The underside of a robot hand's motor box needs a cover that students take off downward to reach the cords. Datum: centre of the box's front face; x rearward, y across, z up.

- Upper cover: meets yours at z -33, with M3 threads at x 32 and 82, y ±52.5. Outside it is 120 mm wide behind x 36 and narrows in front, in a curve, to 111.5 mm at the seam at x 0.
- Front plate: 4 mm thick, lower edge at z -50.2, with two rim notches 11.6 mm wide at y ±28.5, 3 mm deep.
- Base: a spigot from x 88 to 95, underside at z -57.4, with M3 threads at x 91.5, y ±20. Behind x 95 its outside is at z -59.5.
- Inside, a turning screw head 3.8 mm wide reaches z -53.8 at x 16.5.

It carries only handling loads. Ten a year.

With no load to carry, a 2 mm PETG shell is enough. It prints standing on its front edge, which keeps the curved nose smooth along its length and starts the tabs on the bed. The flat undersides of the bosses, 27.5 and 77.5 mm up, need support.

The outside follows the upper cover and ends flush with the base. From the nose the underside swells quickly to full depth, and so clears the turning screw head by 1.2 mm at the head's front rim, where the gap is least.

At the front there are no screws. Two tabs, 11 mm wide and 3 mm high, stand inside the front edge and slip up into the front plate's notches with 0.3 mm of play at each side. They locate the edge across the box.

Four bosses at the seam take M3 screws from below, with 4 mm of plastic under each head and 6 mm counterbores. Two plain holes at the rear take button-head screws into the base. Six screws therefore free the cover, all from one side.

The model, in FreeCAD:

```python
"""Lower cover."""

import math

import FreeCAD as App
import Part
from FreeCAD import Vector

BODY = (60, 60, 59.5, 22)  # half width at the top and at the bottom, half height, corner radius
NOSE, NOSE_L = (48, 57.5, 52.5, 16), 36
COVER_WALL = 2
COVER_END = 95
SEAM_Z = -33
COVER_SCREWS = [(x, y) for x in (32, 82) for y in (-52.5, 52.5)]
LIP_SCREWS = [(91.5, y) for y in (-20, 20)]
PLATE = 4
RIM_TAB = (11, 3)
RIM_TAB_Y = 28.5
M3_HOLE = 3.4


def outline(x, sizes, inset=0.0):
    top, low, high, radius = (v - inset for v in sizes)
    corners = [Vector(x, -low, -high), Vector(x, low, -high), Vector(x, top, high), Vector(x, -top, high)]
    arcs = []
    for i, corner in enumerate(corners):
        back = (corners[i - 1] - corner).normalize()
        ahead = (corners[(i + 1) % 4] - corner).normalize()
        inward = (back + ahead).normalize()
        half = back.getAngle(ahead) / 2
        reach = radius / math.tan(half)
        arcs.append((corner + back * reach,
                     corner + inward * (radius / math.sin(half) - radius),
                     corner + ahead * reach))
    edges = []
    for arc, following in zip(arcs, arcs[1:] + arcs[:1]):
        edges.append(Part.Arc(*arc).toShape())
        edges.append(Part.LineSegment(arc[2], following[0]).toShape())
    return Part.Wire(edges)


def rim_tabs():
    width, height = RIM_TAB[0], RIM_TAB[1] + 1
    top = COVER_WALL + RIM_TAB[1] - NOSE[2]
    return [Part.makeBox(PLATE - 0.4, width, height, Vector(0, s * RIM_TAB_Y - width / 2, top - height))
            for s in (-1, 1)]


def cover_body(inset):
    blend = lambda t: [a + (b - a) * (1 - (1 - t) ** 2) for a, b in zip(NOSE, BODY)]
    sections = [outline(NOSE_L * t, blend(t), inset) for t in (0, 0.25, 0.5, 0.75, 1)]
    nose = Part.makeLoft(sections, True, False, False, 8)
    body = Part.Face(outline(NOSE_L, BODY, inset)).extrude(Vector(COVER_END - NOSE_L, 0, 0))
    return nose.fuse(body).removeSplitter()


def slot(x, y, length, width):
    r = width / 2
    low, high = y - length / 2 + r, y + length / 2 - r
    a, b = Vector(x + r, high, SEAM_Z), Vector(x - r, high, SEAM_Z)
    c, d = Vector(x - r, low, SEAM_Z), Vector(x + r, low, SEAM_Z)
    return Part.Face(Part.Wire([
        Part.Arc(a, Vector(x, high + r, SEAM_Z), b).toShape(),
        Part.LineSegment(b, c).toShape(),
        Part.Arc(c, Vector(x, low - r, SEAM_Z), d).toShape(),
        Part.LineSegment(d, a).toShape(),
    ]))


def cover(side):
    """The part of the shell above (1) or below (-1) the seam, with the bosses that screw the two together."""
    boss_limit = cover_body(COVER_WALL / 2)
    bosses = []
    for x, y in COVER_SCREWS:
        boss = slot(x, y + math.copysign(4, y), 17, 9).extrude(Vector(0, 0, 7 if side > 0 else -30))
        bosses.append(boss.common(boss_limit))
    shell = cover_body(0).cut(cover_body(COVER_WALL))
    half = Part.makeBox(200, 200, 100, Vector(-50, -100, SEAM_Z if side > 0 else SEAM_Z - 100))
    return shell.common(half).multiFuse(bosses).removeSplitter()


shell = cover(-1).multiFuse(rim_tabs()).removeSplitter()
for x, y in COVER_SCREWS:
    shell = shell.cut(Part.makeCylinder(M3_HOLE / 2, 10, Vector(x, y, SEAM_Z - 9)))
    shell = shell.cut(Part.makeCylinder(3, 30, Vector(x, y, SEAM_Z - 34)))
for x, y in LIP_SCREWS:
    shell = shell.cut(Part.makeCylinder(M3_HOLE / 2, 10, Vector(x, y, -BODY[2] - 5)))

result = shell.removeSplitter()
Part.show(result)
```
